A crank-driven screw racks a circuit breaker in and out by pulling on levers near the middle of a 20 mm mild-steel cross shaft, whose own bearings are 402 mm apart; two of these parts, 40,000 a year, must brace the shaft there against up to 3.5 kN forward and less rearward. Taking the rear face of the screw's thrust plate and the underside of the 3 mm base plate as datums, the shaft's axis lies 61 mm behind and 33 mm up, and the shaft goes in from above with its levers already on. An 8 mm pin, pushed in from the side afterwards, runs across, 22 mm from the axis, and swings 26° either way from straight below; each part has the room between 9 and 18 mm from the middle, between the screw's nut and the levers.

With 3.5 kN at its middle and support only at the ends, the shaft would see about 400 MPa, well past mild steel's yield. A plate on each side of the screw, close beside the levers, takes the force instead.

Each is a 4 mm mild steel blank, welded to the base plate and to the thrust plate. The screw pushes on that same thrust plate, so the force closes on itself over 61 mm.

The shaft drops into a U open at the top, 20.6 mm wide. With 0.3 mm each side it touches only when the shaft bends, so the bearings need not line up exactly. The stronger, forward push meets solid plate all the way to the thrust plate.

A curved slot 9.2 mm wide clears the swinging pin, with 7 mm of steel between it and the U. Below the slot only a 3.4 mm strip would remain at the middle, so I leave it open there.

CAD program (build123d, mm):

```python
"""Shaft bearer, drawn flat: x runs rearward, with the thrust plate's rear face at x = 174; y runs up from the base plate's underside."""

import math
from build123d import *

CUT = Mode.SUBTRACT


def polar(centre, radius, angle):
    return centre[0] + radius * math.cos(math.radians(angle)), centre[1] + radius * math.sin(math.radians(angle))


PLAY = 0.3  # on each side of the shaft
PLATE_T = 4
PIN_D = 8
SHAFT_D = 20
CRANK_R = 22  # from the shaft's axis to the pin
BASE_T = 3
RACK_TRAVEL = 45
CROSS_SHAFT = (235, 33)
SECTOR_MODULE = 4
SECTOR_TEETH = 25
SECTOR_R = SECTOR_MODULE * SECTOR_TEETH / 2
SECTOR_SWING = math.degrees(RACK_TRAVEL / SECTOR_R)
SCREW_END = 168
THRUST_T = 6


def face_of(edges):
    face = Face(Wire(edges))
    return Sketch([face if face.normal_at().Z > 0 else -face])


def outline(*corners):
    """A closed outline through corners (u, v) or (u, v, radius)."""
    ends = []
    for k, corner in enumerate(corners):
        before, here, after = (Vector(*corners[(k + i) % len(corners)][:2]) for i in (-1, 0, 1))
        if len(corner) < 3 or not corner[2]:
            ends.append((here, None, here))
            continue
        a, b = (before - here).normalized(), (after - here).normalized()
        half = math.radians(a.get_angle(b)) / 2
        run = corner[2] / math.tan(half)
        ends.append((here + a * run, here + (a + b).normalized() * corner[2] * (1 / math.sin(half) - 1), here + b * run))
    edges = []
    for (start, middle, end), (following, _, _) in zip(ends, ends[1:] + ends[:1]):
        if middle is not None:
            edges.append(Edge.make_three_point_arc(start, middle, end))
        if (following - end).length > 1e-6:
            edges.append(Edge.make_line(end, following))
    return face_of(edges)


def rect(u0, u1, v0, v1, radius=0):
    return outline((u0, v0, radius), (u1, v0, radius), (u1, v1, radius), (u0, v1, radius))


(y, z), front, slot = CROSS_SHAFT, SCREW_END + THRUST_T, SHAFT_D / 2 + PLAY
swing = [polar(CROSS_SHAFT, CRANK_R, k * (SECTOR_SWING / 2 + 3) - 90) for k in (-1, 0, 1)]
with BuildPart() as bearer:
    with BuildSketch():
        add(outline((front, BASE_T), (y + 30, BASE_T), (y + 22, z + 7, 3), (y + slot, z + 7, 2), (y + slot, z - slot, 10), (y - slot, z - slot, 10), (y - slot, z + 4, 2), (front, z + 4)))
        SlotArc(Edge.make_three_point_arc(*swing), PIN_D + 1.2, mode=CUT)
        add(rect(y - 10.5, y + 10.5, 0, z - CRANK_R), mode=CUT)
    extrude(amount=PLATE_T)

result = bearer.part
```
